A table and wall lamp has a thin sheet base, and a stud pulls the lamp's upright down on to it. This part goes between the two. Heights are from the base's flat top.
- Base: 0.8 mm sheet. The top is flat to radius 12.85, has a 2 mm edge radius, and drops at radius 14.85 to a shoulder 3.5 mm below, with a 1.6 mm fillet in the corner. From that corner the shoulder slopes down outward, at 33° to the level.
- Stud: its neck bears from above on a flat face 13 mm across. Below the neck is a 6.4 mm square with 1 mm corners, 3 mm long, which must also engage the base.
- The stud must not turn in this part.
- Worst load: 14 N sideways, 201 mm up, or 2.8 N m.
- The part is in plain view, in salt air.
- 10,000 a year.

The thin base would take the tilting load on a 13 mm circle. A stiffer cap spreads it over the flat top, so I use 1.5 mm C260 brass, nearly twice the base's thickness. That leaves 1.5 mm of the stud's 3 mm square for the base.

The cap is a shallow cup, 33 mm across and 4.5 high, blanked, drawn and pierced, then polished and lacquered. Its skirt has an inside radius of 15 mm, which leaves 0.15 mm round the base and centres the cap. The inside corner is 2 mm, like the base's edge, so the flat faces meet. The skirt stops about 0.3 mm above the shoulder's fillet, so the clamping force goes through the flat top and not the rim.

The hole is a 6.5 mm square with 1 mm corners. It has 0.05 mm of play a side on the stud and stops it turning.

CAD program (FreeCAD, mm):

```python
"""Crown cap. z = 0 is the skirt's lower edge, 3 mm below the base's flat top."""

import FreeCAD as App
import Part
from FreeCAD import Vector

CAP_T = 1.5
GAP = 0.1
CAP_R, CAP_H, CAP_CORNER = 16.5, 4.5, 3.5  # a stout cap spreads the neck's load over the base's flat top
KEY = 6.4
KEY_ROUND = 1


def round_top_disc(radius, height, corner):
    disc = Part.makeCylinder(radius, height)
    rim = [e for e in disc.Edges if e.CenterOfMass.z > height - 0.01]
    return disc.makeFillet(corner, rim)


cap = round_top_disc(CAP_R, CAP_H, CAP_CORNER).cut(
    round_top_disc(CAP_R - CAP_T, CAP_H - CAP_T, CAP_CORNER - CAP_T)
)

side = KEY + GAP
key = Part.makeBox(side, side, CAP_H, Vector(-side / 2, -side / 2, 0))
uprights = [e for e in key.Edges if abs(e.CenterOfMass.z - CAP_H / 2) < 0.01]
key = key.makeFillet(KEY_ROUND, uprights)

result = cap.cut(key)
Part.show(result)
```
